Background: a toy drone has a white lamp at each corner of its nose. One cover frames both lamps and forms a light band across the nose. Measure x from the centreline, forward from the lamp board's front face, and height from the shells' seam at the corners.

- Nose outline, left half: corners at x 14, forward 12.3 (radius 1.5) and x 25, forward 1.8 (radius 2). The shells leave its outer 1.2 mm free, back to 0.3 forward.
- The lower shell's edge is at height 4.0 across the front and falls to 0 between 12.1 and 7.9 forward.
- The top shell's edge is at height 8.5 between x -14 and 14. Beyond x 16 there is room up to 11.5.
- The board is 0.6 mm thick and stands in slots of the lower shell. It has 1.6 mm holes at x ±9, height 6.2. The slots are cut in two ribs, 1.0 mm wide, at x ±20.8, which reach 1.1 forward and up to height 3.7.
- Lamps: 3 mm across, 5.15 long, with a 3.8 mm flange, at x ±20.8, height 6.8.
- It takes the first knock in a collision.
- 200,000 a year.

One piece has to be bumper, trim and lamp surround, so I choose opal polycarbonate. It is tough, and it spreads light that falls on it from behind. It is injection moulded and drawn toward the nose, the direction in which the lamps and bosses also point.

The visible wall is 1.0 mm thick and lies 0.1 mm inside the nose outline, so it fills the space that the shells leave. At each corner the face sinks 2.2 mm into a stepped recess with a small cone round the lamp. The lamp passes through a 3.2 mm hole, with a 4.1 mm counterbore behind for its flange, and its dome ends about level with the corner's face. The lamps shine out through these holes, so little of their light reaches the band, whose middle is 21 mm away, and they alone would leave it almost dark. To light it, I ask the lamp board's designer for four white surface-mount LEDs behind the band, at x ±5 and ±13, height 6.2, each at most 3.5 mm wide. Two at x ±5 would not do, because the screw bosses at x ±9 would shade the band's ends. The bosses themselves may still show as two darker spots; look for them on the first mouldings.

Two bosses, 3.2 mm across, run back from the band to the board and take a screw each. Their pilot holes run on to the band's inner face, 11.2 mm deep with 0.6° of draft. Holes 4.5 mm deep would be enough for the screws, but the other 6.7 mm of each boss would be a solid rod, 3.4 mm thick at the 1.0 mm wall, and would leave a sink mark in the visible band. The bosses' walls are about 1.2 mm at the band, so a faint sink may remain; look for it on the first mouldings. The core pins are only about 1 mm thick and could bend, so they are inserts that can be replaced. The board stands in the shell's slots, so it carries the cover, and the edges of the two shells trap the band. No screw shows from outside. With the ribs at x ±20.8, the back of each recess would run 0.14 mm into the front corner of the rib that holds the board. I ask the lower shell's designer to move the ribs 0.5 mm inward, to x ±20.3, which leaves a gap of 0.2 mm.

CAD program (CadQuery, mm):

```python
"""Lamp cover, in the aircraft's coordinates: the nose points to -y, the lamp board's front face is at y -54.4, and the seam at the corners is at z 31.4."""

import math
import cadquery as cq

FIT_DRAFT = 0.6
SMALL_PILOT = 1.1
NOSE_Y = -66.7
TAIL_Y = 60
FRONT_DECK = 26
REAR_DECK = 5.5
CANOPY_PLAN = [(14, NOSE_Y, 1.5), (25, -56.2, 2), (29.7, -18.3, 1.5), (20, -4.8, 2), (19.3, 31, 60), (17.9, 51, 8), (15, TAIL_Y - 0.8, 2)]
SEAM = [(-80, 35.4), (NOSE_Y + 0.2, 35.4), (-62.3, 31.4), (-53, 31.4), (-33, FRONT_DECK), (-3.2, FRONT_DECK), (-2, REAR_DECK), (75, REAR_DECK)]
LAMP_WALL = 1.1
LAMP_BAND_TOP = 39.8
LAMP_TOP = 42.6
LAMP_BACK = -54.8
LAMP_AT = (20.8, 38.2)
LAMP_BOSS_AT = (9, 37.6)
LAMP_SINK = 2.2
LAMP_RECESS = [(16.4, 35.3, 0.8), (19.3, 32.8, 1.5), (24, 34.2, 1), (24, 41.3, 1), (16.4, 40.3, 0.8)]
LAMP_STEP = [(18.2, 36.3, 0.8), (19.7, 34.8, 1.2), (24.3, 35.7, 0.5), (24.3, 41.6, 0.5), (18.2, 40.9, 0.5)]
LAMP_BOARD_Y = -54.4


def slope(degrees):
    return math.tan(math.radians(degrees))


def both_sides(half):
    return [*half, *((-x, y, r) for x, y, r in reversed(half))]


def outline(corners, z=0, inset=0):
    """The wire through anticlockwise corners (x, y, radius), moved inward by inset."""
    spots, runs = [cq.Vector(x, y, z) for x, y, _ in corners], []
    for k, (spot, (_, _, radius)) in enumerate(zip(spots, corners)):
        come = (spot - spots[k - 1]).normalized()
        go = (spots[(k + 1) % len(spots)] - spot).normalized()
        inward = cq.Vector(0, 0, 1).cross(come + go) * (1 / (1 + come.dot(go)))
        spot, turn = spot + inward * inset, math.atan2(come.cross(go).z, come.dot(go))
        radius = max(radius - math.copysign(1, turn) * inset, 0.2)
        leg, rise = radius * math.tan(abs(turn) / 2), radius * (1 / math.cos(turn / 2) - 1)
        runs.append((spot - come * leg, spot + (go - come).normalized() * rise, spot + go * leg))
    edges = []
    for run, following in zip(runs, runs[1:] + runs[:1]):
        edges.append(cq.Edge.makeThreePointArc(*run))
        edges.append(cq.Edge.makeLine(run[-1], following[0]))
    return cq.Wire.assembleEdges(edges)


def prism(corners, z0, z1, draft=0, inset=0, at=None):
    """A plan drawn from z0 to z1, true to size at height at, and narrower upward by draft."""
    at = z0 if at is None else at
    if not draft:
        solid = cq.Solid.extrudeLinear(outline(corners, z0, inset), [], cq.Vector(0, 0, z1 - z0))
    else:
        solid = cq.Solid.makeLoft([outline(corners, z, inset + (z - at) * slope(draft)) for z in (z0, z1)], True)
    return cq.Workplane(obj=solid)


def peg(d, z0, z1, at=(0, 0), draft=0):
    """A round boss or core pin, d across at z0, narrowing toward z1 by draft."""
    long = z1 - z0
    if not draft:
        return cq.Workplane("XY", origin=(*at, z0)).circle(d / 2).extrude(long)
    return cq.Workplane(obj=cq.Solid.makeCone(d / 2, d / 2 - long * slope(draft), long, cq.Vector(*at, z0), cq.Vector(0, 0, 1)))


def beyond(origin, normal, gap=0):
    """All that lies on the normal's side of an upright plane."""
    plane = cq.Plane(origin=origin, xDir=(0, 0, 1), normal=normal)
    return cq.Workplane(plane).workplane(offset=gap).box(400, 400, 200, centered=(True, True, False))


def pair(solid):
    return solid.union(solid.mirror("YZ", (0, 0, 0)))


def pilot(d, mouth, floor, at=(0, 0), draft=0):
    """A pilot hole with a lead-in. One that cores a long boss has draft, and is true to size 2 mm in."""
    r, end = (d / 2 + (2 - depth) * slope(draft) for depth in (0, floor - mouth))
    return (
        cq.Workplane("XZ")
        .polyline([(0, mouth - 1), (r + 0.2, mouth - 1), (r + 0.2, mouth), (r, mouth + 0.2), (end, floor), (0, floor)])
        .close()
        .revolve(360, (0, 0, 0), (0, 1, 0))
        .translate((*at, 0))
    )


def over_seam(drop=0):
    points = [(y, z - drop * (1.45 if y < -60 else 1)) for y, z in SEAM]
    return cq.Workplane("YZ").polyline([*points, (SEAM[-1][0], 80), (SEAM[0][0], 80)]).close().extrude(60, both=True)


def lamp_space():
    """What the lamp cover takes of the nose."""
    band_x = CANOPY_PLAN[0][0]
    front = (
        cq.Workplane("XZ", origin=(0, LAMP_BACK, 0))
        .polyline([(-35, 20), (35, 20), (35, 50), (band_x + 2, 50), (band_x + 1.6, LAMP_TOP), (band_x, LAMP_BAND_TOP),
            (-band_x, LAMP_BAND_TOP), (-band_x - 1.6, LAMP_TOP), (-band_x - 2, 50), (-35, 50)])
        .close()
        .extrude(80 + LAMP_BACK)
    )
    return front.cut(prism(both_sides(CANOPY_PLAN), 10, 60, inset=LAMP_WALL))


def to_front(solid):
    """A solid drawn with its plan as the front view (x, z) and its z running toward the nose."""
    return solid.rotate((0, 0, 0), (1, 0, 0), 90)


def lamp_facet():
    """The plane of the nose's left corner."""
    (x0, y0, _), (x1, y1, _) = CANOPY_PLAN[:2]
    return (x0, y0, 0), (y1 - y0, x0 - x1, 0)


def lamp_recess(grown=0):
    return to_front(prism(LAMP_RECESS, 56 - grown, 68, -3, -grown, 62)).intersect(beyond(*lamp_facet(), -LAMP_SINK - grown))


def make_lamp_cover():
    facet = lamp_facet()
    shell = prism(both_sides(CANOPY_PLAN), 25, LAMP_TOP, inset=0.1).intersect(lamp_space()).intersect(over_seam())
    pocket = (
        lamp_recess(1)
        .cut(beyond(*facet, -0.6))
        .intersect(prism(both_sides(CANOPY_PLAN), 25, LAMP_TOP, inset=0.3))
        .intersect(over_seam(-0.1))
    )
    step = (
        to_front(prism(LAMP_STEP, 55.5, 68, 3, at=58))
        .intersect(beyond(*facet, -LAMP_SINK - 0.5))
        .cut(beyond(*facet, 0.6 - LAMP_SINK))
    )
    collar = (
        to_front(peg(6.6, 55.5, 58.3, LAMP_AT, 16))
        .intersect(beyond(*facet, -LAMP_SINK - 0.5))
        .intersect(to_front(prism(LAMP_RECESS, 50, 68, inset=-0.4)))
    )
    cover = (
        shell.union(pair(pocket))
        .cut(pair(lamp_recess()))
        .union(pair(step))
        .union(pair(collar))
        .cut(pair(to_front(peg(3.2, 54, 66, LAMP_AT))))
        .cut(pair(to_front(peg(4.1, 53, 55.6, LAMP_AT))))
    )
    # Bosses for the lamp board, cored to the band's inner face against sink marks
    return (
        cover.union(pair(to_front(peg(3.2, -LAMP_BOARD_Y, -NOSE_Y - 0.7, LAMP_BOSS_AT, -0.5))))
        .cut(pair(to_front(pilot(SMALL_PILOT, -LAMP_BOARD_Y, -NOSE_Y - LAMP_WALL, LAMP_BOSS_AT, FIT_DRAFT))))
    )


result = make_lamp_cover()
```
